This link joins the pitch and roll axes at the end of a robot's left arm. From the pitch axis, with x outboard, y rearward and z up, it takes hold of two servo discs of 20 mm, at x = -22.5 and 15.5, each with four M3 threads on a 14 mm circle; one can shift 0.3 mm outward, and the case between them sweeps a radius of 14.6 mm. It must pitch 90° either way, and the forearm that holds that case ends 16 mm behind the axis, over the full width. It carries the roll servo, whose axis points forward at x = -6, z = 0: the case is 45.2 x 24.7 mm and 31 mm deep along that axis, with its disc 3.5 mm in front, and M2 holes in its rear face 8.3 mm from the axis toward the tail, 20.5 apart, next to its plugs. Two more leads, with plugs up to 10 x 5 mm, come in along the outboard side and must leave inboard for the gripper. Pitch torque is 1.0 N m, 2.9 at stall. Every millimetre of length loads the arm. Ten a year, dry rooms.

Length is what I fight for. The roll servo takes 31 mm of it, whichever way its tail points. I turn the tail outboard, where it ends flush; turned up, it would stand 21 mm above the link. In front of the fork's 16 mm I add only 12.5 mm: a 2 mm web, and 10.5 mm for plugs and leads. That makes 59.5 mm from the axis to the front face.

The link is 28.4 mm high, which leaves 1.55 mm of wall above and below the servo. The long pocket takes the roll torque, so two M2 screws from behind are enough to hold the case in. The inboard cheek is 6.5 mm thick, and at stall sees 2.9 N m / 874 mm³ = 3.3 MPa. The fork is 0.3 mm wider than the discs, and arcs in the cheeks seat them.

A duct in the outboard cheek leads behind the servo to a chamber on the inboard side. Its window, 10.5 x 10.2 mm, passes either plug, and a hole beside it takes a cable tie. Sintered PA12 makes these inner ways without cores.

The model, in FreeCAD:

```python
"""Left wrist."""

import math
import FreeCAD as App
import Part
from FreeCAD import Vector

FIT = 0.3
SKIN = 2.5
LEAD = 0.4  # lead-in chamfer
M2_CLEAR = 2.3
M3_CLEAR = 3.3
M2_HEAD = 4.5
M3_HEAD = 6.1
SERVO_NOSE = 10.2
SERVO_HALF_W = 12.35
SERVO_HALF_H = 15.5
SERVO_SCREW_NEAR = 8.3
SERVO_SCREW_Y = 10.25
SERVO_SOCKET_X, SERVO_SOCKET_Y, SERVO_SOCKET = 16, 5.1, (4.9, 9.8)  # two Molex 5267 sockets of three pins
PLUG_HALF = SERVO_SOCKET_Y + SERVO_SOCKET[1] / 2 + FIT  # the way that both plugs need
DISC_D = 20
DISC_FACE = 19
DISC_CIRCLE = 14
IDLER_FACE = DISC_FACE + FIT
CRADLE_R, CRADLE_H, CRADLE_FROM, CRADLE_HALF = 13, 1.2, 5, 10.2  # the arc in each cheek that its disc seats in
DISC_GRIP, CASE_GRIP = 3, 2  # wall under a disc screw and under a case screw
POCKET_HALF = SERVO_HALF_W + FIT
ARM_HALF, ARM_EDGE, SERVO_X, FORK_FLOOR = 29, 0.8, -3.5, 16
FORK = (SERVO_X - DISC_FACE, SERVO_X + IDLER_FACE)
DUCT_X, DUCT_HALF = (FORK[1] + DISC_GRIP, ARM_HALF - SKIN), 8.5
WRIST_R, WRIST_L, ROLL_X = 14.2, 59.5, -6
WRIST_WINDOW, WRIST_TIE = ((-58, -47.5), (1.5, 11.7)), (-44, 1)  # the window passes a Molex 5264 plug, 10 x 4, and the camera's, 10 x 5
WRIST_DUCT_HALF, WRIST_ROOM_HALF = 6.5, 11.7
X = Vector(1, 0, 0)
Y = Vector(0, 1, 0)


def both(half, middle=0):
    return (middle - half, middle + half)


def circle_of(count, d, start=0):
    return [(d / 2 * math.cos(a), d / 2 * math.sin(a)) for a in (math.radians(start + 360 * k / count) for k in range(count))]


def block(x, y, z):
    return Part.makeBox(x[1] - x[0], y[1] - y[0], z[1] - z[0], Vector(x[0], y[0], z[0]))


def holes(spots, way, d, depth):
    return [Part.makeCylinder(d / 2, depth, spot, way) for spot in spots]


def pocket(x, y, z):
    """A square pocket that opens toward -Y, with a lead-in."""
    sections = []
    for depth, grow in ((0, LEAD), (LEAD, 0)):
        x0, x1 = x[0] - grow, x[1] + grow
        z0, z1 = z[0] - grow, z[1] + grow
        at = y[0] + depth
        corners = [Vector(x0, at, z0), Vector(x1, at, z0), Vector(x1, at, z1), Vector(x0, at, z1)]
        sections.append(Part.makePolygon(corners + corners[:1]))
    return [block(x, y, z), Part.makeLoft(sections, True, True)]


def screw_holes(seats, way, clear, grip, head, room):
    """Clearance holes that run along way from the seats of the heads, and counterbores back from there."""
    return holes(seats, way, clear, grip) + holes(seats, way * -1, head, room)


DISC_SCREWS = circle_of(4, DISC_CIRCLE, 45)


def disc_holes(x, way, thickness, centre=3):
    """Four counterbored holes and the centre hole, in a cheek that lies on a servo disc at x."""
    seats = [Vector(x + way.x * DISC_GRIP, a, b) for a, b in DISC_SCREWS]
    return (screw_holes(seats, way * -1, M3_CLEAR, DISC_GRIP, M3_HEAD, thickness)
            + holes([Vector(x, 0, 0)], way, centre, thickness))


def cradle(x, way):
    """An arc that stands in from a cheek, on the side toward its link. The fork goes on until the disc seats in it."""
    face = Vector(x, 0, 0)
    ring = Part.makeCylinder(CRADLE_R, CRADLE_H, face, way * -1)
    ring = ring.cut(Part.makeCylinder((DISC_D + FIT) / 2, CRADLE_H, face, way * -1))
    return ring.common(block(both(2 * CRADLE_H, x), (-CRADLE_FROM - CRADLE_R, -CRADLE_FROM), both(CRADLE_HALF)))


def link_bar(x, length, r):
    """A bar that is rounded about its joint, with broken edges; it runs length toward -Y."""
    a, b = Vector(x[0], 0, -r), Vector(x[0], -length, -r)
    c, d = Vector(x[0], -length, r), Vector(x[0], 0, r)
    profile = Part.Wire([
        Part.LineSegment(a, b).toShape(),
        Part.LineSegment(b, c).toShape(),
        Part.LineSegment(c, d).toShape(),
        Part.Arc(d, Vector(x[0], r, 0), a).toShape(),
    ])
    bar = Part.Face(profile).extrude(X * (x[1] - x[0]))
    return bar.makeChamfer(ARM_EDGE, [e for e in bar.Edges if e.BoundBox.XLength < 0.01])


def forked_bar(length, r, floor):
    """A link's body, and its two cheeks with their holes for the servo discs."""
    body = link_bar(both(ARM_HALF), length, r)
    body = body.cut(block(both(ARM_HALF + 1), (-floor, floor), both(r + 1)))
    for x in ((-ARM_HALF, FORK[0]), (FORK[1], ARM_HALF)):
        body = body.fuse(link_bar(x, length, r)).removeSplitter()
    for tool in disc_holes(FORK[0], X * -1, ARM_HALF) + disc_holes(FORK[1], X, ARM_HALF):
        body = body.cut(tool)
    return body


def make_left_wrist():
    back = 2 * SERVO_HALF_H - WRIST_L
    inboard = (SKIN - ARM_HALF, ROLL_X - SERVO_NOSE - FIT - 2)
    wrist = forked_bar(WRIST_L, WRIST_R, FORK_FLOOR)

    # The roll servo lies across, its tail flush with the outboard side
    cuts = pocket((ROLL_X - SERVO_NOSE - FIT, ARM_HALF + 1), (-WRIST_L, back), both(POCKET_HALF))
    seats = [Vector(ROLL_X + SERVO_SCREW_NEAR, back + CASE_GRIP, z) for z in both(SERVO_SCREW_Y)]
    cuts += screw_holes(seats, Y * -1, M2_CLEAR, CASE_GRIP, M2_HEAD, -back)

    # Duct from the cheek and behind the servo, with room for its plugs
    cuts.append(block(DUCT_X, (back, 0), both(DUCT_HALF)))
    cuts.append(block(DUCT_X, (-1, WRIST_R + 1), both(WRIST_R + 1)))
    cuts.append(block((inboard[0], DUCT_X[1]), (back, -FORK_FLOOR - 2), both(WRIST_DUCT_HALF)))
    cuts.append(block(both(SERVO_SOCKET[0] / 2 + 1, ROLL_X + SERVO_SOCKET_X) if False else both(16 / 2 + 1, ROLL_X + SERVO_SOCKET_X), (back, -FORK_FLOOR - 2), both(PLUG_HALF))) if False else cuts.append(
        block(both(SERVO_SOCKET[0] / 2 + 1, ROLL_X + SERVO_SOCKET_X), (back, -FORK_FLOOR - 2), both(PLUG_HALF)))

    # Chamber that leads the gripper's two leads to the window, beside which they are tied
    cuts.append(block(inboard, (1.5 - WRIST_L, -FORK_FLOOR - 2), both(WRIST_ROOM_HALF)))
    window = block((-ARM_HALF, inboard[0]), *WRIST_WINDOW)
    cuts.append(window.makeFillet(1, [e for e in window.Edges if e.BoundBox.XLength > 1]))
    cuts += holes([Vector(-ARM_HALF, *WRIST_TIE)], X, M3_CLEAR, SKIN)

    for tool in cuts:
        wrist = wrist.cut(tool)
    for x, way in zip(FORK, (X * -1, X)):
        wrist = wrist.fuse(cradle(x, way))
    return wrist.removeSplitter()


result = make_left_wrist()
Part.show(result)
```
